Please design the mount that holds a servo motor behind a router's rear plate, in line with its ball screw. Datum: the screw's axis at the plate's rear face.

- Four M5 screws come 9 mm out of the plate, 23 mm either side, level with the axis and 18 mm below. They also hold the screw's bearing block in front, and pull with 3,500 N in all.
- A centring ring, 35.96 mm outside, stands 2.5 mm proud; a 23 mm locknut turns inside it.
- The screw's end is at 21 mm. The coupling, 30 mm across, lies from 5 to 45 mm and wants about 4 mm between the shafts. Its clamp screws, at 10 and 40 mm, sit 10.5 mm to the left, seen from the router's front, and face up; their heads swing on 32 mm.
- Motor: 60 mm square, 1.6 kg, 3.8 N m peak; pilot 50 x 3 mm, holes on a 49.5 mm square, shaft 30 mm.

The bench is 57 mm below. Chips fly. 50 a year.

The coupling has to be kept from chips and the motor held square, so I make a closed block rather than posts: 60 x 60 mm like the motor, milled from aluminium 6061.

Its length is the screw's end, the gap and the motor's shaft: 21 + 4 + 30 = 55 mm. A 34 mm bore leaves the coupling's body 2 mm all round, and the heads of its clamp screws 1 mm.

At the plate a 36 mm seat, 3 mm deep, takes the centring ring and leaves 0.5 mm beyond it, so the block closes on the plate. At the other end a 50 mm recess, 4 mm deep, takes the motor's pilot. The ring's seat is bored to the through bore's centre, so that both ends share one axis.

Four M5 threads, 10.5 mm deep, hold the plate's screws. The upper pair is level with the pull and takes nearly all of it, 1,750 N each. Four more take the motor. From above, two 8 mm holes at 10 and 40 mm, 10.5 mm to the left, let a hex key reach the coupling's screws. Left open, these holes would let chips fall onto the coupling, so once its screws are tight, and before the router cuts, each gets an 8 mm push-in plastic plug with a ribbed shank. The plug reaches no more than 10 mm in, which leaves 5 mm to the clamp screws' heads as they turn; its own head stays outside, to pull it out by when the coupling has to be loosened.

The model, in build123d:

```python
"""Servo mount. The hollow block that the servo motor is flanged to; the coupling turns inside, and is tightened through two holes that are plugged afterwards.

The origin is on the screw's axis at the plate's rear face. z runs toward the motor, y up, and x to the left as seen from the router's front;
so UP in the code points to the motor, and FRONT points down.
"""

from collections import namedtuple
from build123d import *

SIDES = (-1, 1)
RIGHT = (1, 0, 0)
REAR = (0, 1, 0)
FRONT = (0, -1, 0)
UP = (0, 0, 1)
DOWN = (0, 0, -1)
ON_BASE = (Align.CENTER, Align.CENTER, Align.MIN)
PITCH = {3: 0.5, 4: 0.7, 5: 0.8, 6: 1, 8: 1.25, 12: 1, 16: 1}  # M12 and M16 are fine threads
TAP_DRILL = {3: 2.5, 4: 3.3, 5: 4.2, 6: 5, 8: 6.8, 16: 15}
LEAD_IN = 0.5
FRAME_T = 6
SUPPORT_BOLTS = 46
SUPPORT_DROP = 18
FIXED_L = 25
COVER_BOLTS = 25
PINCH_X = 10.5
PINCH_ZS = (5, 35)
SERVO_COUPLING_Z = 36
STEPPER_BOLTS = 47.14
SERVO = 60
SERVO_BOLTS = 49.5
SERVO_PILOT = 50
MOUNT_L, MOUNT_BORE, MOUNT_RECESS = 55, 34, 4
PILOT_D = 36
PILOT_SEAT = 3


def grid(across, along, x=0, y=0):
    """The four corners of a rectangle about (x, y)."""
    return [(x + i * across / 2, y + j * along / 2) for i in SIDES for j in SIDES]


def frame(at, z, x=None):
    """A place with its z axis, and perhaps its x axis, given."""
    return Plane(origin=at, x_dir=x or (RIGHT if not z[0] else UP if z[1] else REAR), z_dir=z).location


Drilled = namedtuple("Drilled", "at along d depth through tapped reamed sink counterbore")


def holes(spots, along, d, depth, through=False, tapped=False, reamed=False, sink=0, counterbore=None):
    """Holes that enter at the spots; a tapped hole's depth is that of its thread."""
    return [Drilled(at, along, d, depth, through, tapped, reamed, sink, counterbore) for at in spots]


def drill_depth(hole):
    """A blind thread is drilled three pitches deeper."""
    return hole.depth + (3 * PITCH[hole.d] if hole.tapped and not hole.through else 0)


AXIAL_BOLTS = grid(SUPPORT_BOLTS, SUPPORT_DROP, 0, -SUPPORT_DROP / 2)
COVER_SPOTS, STEPPER_SPOTS, SERVO_SPOTS = (grid(a, a) for a in (COVER_BOLTS, STEPPER_BOLTS, SERVO_BOLTS))
MOUNT_HOLES = (holes([(x, y, 0) for x, y in AXIAL_BOLTS], UP, 5, 10.5, tapped=True)
               + holes([(x, y, MOUNT_L) for x, y in SERVO_SPOTS], DOWN, 5, 10.5, tapped=True)
               + holes([(PINCH_X, SERVO / 2, SERVO_COUPLING_Z + z - FIXED_L - FRAME_T) for z in PINCH_ZS], FRONT, 8, 22, through=True))


def outline(corners):
    """A polygon from (x, y) or (x, y, corner radius)."""
    with BuildSketch() as sketch:
        Polygon(*[c[:2] for c in corners], align=None)
        for x, y, radius in (c for c in corners if len(c) == 3):
            fillet(sketch.vertices().sort_by_distance((x, y, 0))[0], radius)
    return sketch.sketch


def turned(profile, mode=Mode.ADD):
    """Revolves (radius, z) corners about z."""
    revolve(Plane.XZ * outline(profile), Axis.Z, mode=mode)


def drill(pattern):
    """Cuts holes with their countersinks and counterbores; a blind thread or dowel hole keeps its drill's end."""
    cutters = []
    for hole in pattern:
        r = hole.d / 2
        mouth = [(r, 0)]
        if hole.sink:
            mouth = [(hole.sink / 2, 0), (r, hole.sink / 2 - r)]
        if hole.counterbore:
            wide, deep = hole.counterbore
            mouth = [(wide / 2, 0), (wide / 2, deep), (r, deep)]
        end = [(0, hole.depth + (0.6 * r if hole.reamed and not hole.through else 0))]
        if hole.tapped and not hole.through:
            core = TAP_DRILL[hole.d] / 2
            end = [(core, hole.depth), (core, drill_depth(hole)), (0, drill_depth(hole) + 0.6 * core)]
        with BuildPart() as cutter:
            turned([(0, 0), *mouth, (r, hole.depth), *end])
        cutters.append(frame(hole.at, hole.along) * cutter.part)
    add(cutters, mode=Mode.SUBTRACT)


def seat(d, start, end, both=False):
    """A bore along z with a lead-in at its start, or at both ends."""
    step = LEAD_IN if end > start else -LEAD_IN
    far = [(d / 2, end - step), (d / 2 + LEAD_IN, end)] if both else [(d / 2, end)]
    turned([(0, start), (d / 2 + LEAD_IN, start), (d / 2, start + step), *far, (0, end)], Mode.SUBTRACT)


with BuildPart() as part:
    Box(SERVO, SERVO, MOUNT_L, align=ON_BASE)
    Hole(MOUNT_BORE / 2)
    seat(PILOT_D, 0, PILOT_SEAT)
    seat(SERVO_PILOT, MOUNT_L, MOUNT_L - MOUNT_RECESS)
    drill(MOUNT_HOLES)

result = part.part
```
